- Carries a gear hob between a driven spindle and an outboard bush.
- Datum: the spindle's nose face; distances run outward.
- Spindle: SK50, taper 7:24 from 69.85, 101.75 long, nose 128.57. Two drive keys 25.4 wide and 12.5 high, 80 apart inside. M24 drawbar.
- Hob: up to 400 x 600 and 370 kg, bore 80, keyway for a 22 x 14 key. It lies from 25 to 625 and is held by a lock nut M80 x 2, 18 wide.
- Bush: greased bronze, bore 70, from 679 to 805. The hob and its nut come on from this end once the bush is taken away.
- Load: 3.7 kN m and a cutting force of 20 kN anywhere along the hob, up to 150 rpm.
- Cutting oil and steel chips all round.
- We build six machines a year.

The hob's 80 bore limits the arbor, so it needs its second bearing. Held at nose and bush, 745 apart, it bends with 20 x 0.745 / 4 = 3.7 kN m. That is about 85 MPa in the 80 shaft less its key seat.

Taper and journal both wear, so the arbor is turned from 16MnCr5, case-hardened and ground there.

The diameters fall toward the free end: 80 under hob and nut, then just under 70 for the bush. Hob and nut therefore pass over the journal without touching it. The journal has 0.12 of play to the loose bush, for grease and for what pressing in takes away.

The flange is as wide as the nose, so its slots take the full length of both drive keys. It is 21.8 thick and ends at 25, where the hob begins.

The hob's key seat is 250 long. Its flank carries 92.5 kN / (228 x 6.7) = 61 MPa. The taper's small end is tapped M24.

The model, in FreeCAD:

```python
"""Hob arbor. The spindle's nose face lies at z = -355, and outward is toward -z."""

import math

import FreeCAD as App
import Part
from FreeCAD import Vector


def both(half):
    return (-half, half)


NORTH = Vector(0, 1, 0)
UP = Vector(0, 0, 1)
KEYWAY = {80: (22, 9, 5.4)}  # DIN 6885: width, depth in shaft, in hub
KEY_CORNER = 0.76
LEAD_IN, SHOULDER_R = 1, 1  # on turned edges; in the corners of hardened pieces
HEAD_Y = 330
SHAFT_D = 80
HOB_KEY = both(125)
Y_TRAVEL = 225
GUIDE_Y = 800
SHIFT_Y = (Y_TRAVEL - GUIDE_Y, 1010)
CASE_Y = SHIFT_Y[1] - HEAD_Y
HOB = (24, 400, 600, 12)  # module, diameter, length, gashes
SPINDLE_NOSE = -HEAD_Y - 25
SK50 = (69.85, 101.75, 7 / 48, 128.57)  # gauge diameter, length, slope, nose
ARBOR_SLOT = (25.7, 19.1, (-35.5, 37.7))  # drive slots: width, length, floors
SUPPORT_Y = (-480, -360)
SUPPORT_BUSH = (70, 90)
BUSH_PLAY = 0.12  # 0.08 is left once the bush is pressed in


def outline(corners):
    """A face through the corners (x, z), or (x, z, radius) where they are rounded."""
    points, ends = [Vector(corner[0], 0, corner[1]) for corner in corners], []
    for k, corner in enumerate(corners):
        here, radius = points[k], corner[2] if len(corner) > 2 else 0
        if not radius:
            ends.append((here, None, here))
            continue
        back = (points[k - 1] - here).normalize()
        ahead = (points[(k + 1) % len(points)] - here).normalize()
        half = back.getAngle(ahead) / 2
        reach = radius / math.tan(half)
        middle = here + (back + ahead).normalize() * (radius / math.sin(half) - radius)
        ends.append((here + back * reach, middle, here + ahead * reach))
    edges = []
    for k, (start, middle, end) in enumerate(ends):
        if (start - ends[k - 1][2]).Length > 1e-6:
            edges.append(Part.LineSegment(ends[k - 1][2], start).toShape())
        if middle is not None:
            edges.append(Part.Arc(start, middle, end).toShape())
    return Part.Face(Part.Wire(edges))


def oblong(us, vs, radius=0):
    return [(us[0], vs[0], radius), (us[1], vs[0], radius), (us[1], vs[1], radius), (us[0], vs[1], radius)]


def key_seat(d, span, corner=KEY_CORNER):
    """The seat of a round-ended key toward +y."""
    wide, deep, high = KEYWAY[d]
    section = outline(oblong(both(wide / 2), span, wide / 2))
    section.translate(NORTH * (d / 2 - deep))
    key = section.extrude(NORTH * (deep + high - 0.3)).removeSplitter()
    return key.makeFillet(corner, [e for e in key.Edges if e.BoundBox.YLength < 0.01])


HOB_MIDDLE = Vector(0, 0, -CASE_Y)  # seen from the spindle


def drive_slot(floor):
    wide, reach = ARBOR_SLOT[:2]
    corner = Vector(min(floor, 2 * floor), -wide / 2, SPINDLE_NOSE - reach)
    slot = Part.makeBox(abs(floor), wide, 2 * reach, corner)
    return slot.makeFillet(7.5, [e for e in slot.Edges if e.BoundBox.XLength > 1])


gauge, length, slope, nose = SK50
collar, neck, tail = HOB[2] / 2 - CASE_Y, SPINDLE_NOSE - 3.2, SPINDLE_NOSE + length
start, seat = SUPPORT_Y[0] - 10 - CASE_Y, collar - HOB[2] - 24
journal_r, shaft_r, nose_r = (SUPPORT_BUSH[0] - BUSH_PLAY) / 2, SHAFT_D / 2, nose / 2

# SK50 shank, with a flange as wide as the nose that takes the whole of both keys
arbor = outline([
    (0, start),
    (journal_r - LEAD_IN, start),
    (journal_r, start + LEAD_IN),
    (journal_r, seat, SHOULDER_R),
    (shaft_r - LEAD_IN, seat),
    (shaft_r, seat + LEAD_IN),
    (shaft_r, collar, SHOULDER_R),
    (nose_r - LEAD_IN, collar),
    (nose_r, collar + LEAD_IN),
    (nose_r, neck - LEAD_IN),
    (nose_r - LEAD_IN, neck),
    (gauge / 2, neck, SHOULDER_R),
    (gauge / 2, SPINDLE_NOSE),
    (gauge / 2 - slope * length, tail),
    (0, tail),
]).revolve(Vector(0, 0, 0), UP, 360)
for floor in ARBOR_SLOT[2]:
    arbor = arbor.cut(drive_slot(floor))
arbor = arbor.cut(Part.makeCylinder(24 / 2, 47, Vector(0, 0, tail - 47)))
arbor = arbor.cut(key_seat(SHAFT_D, HOB_KEY).translated(HOB_MIDDLE))

result = arbor.removeSplitter()
Part.show(result)
```
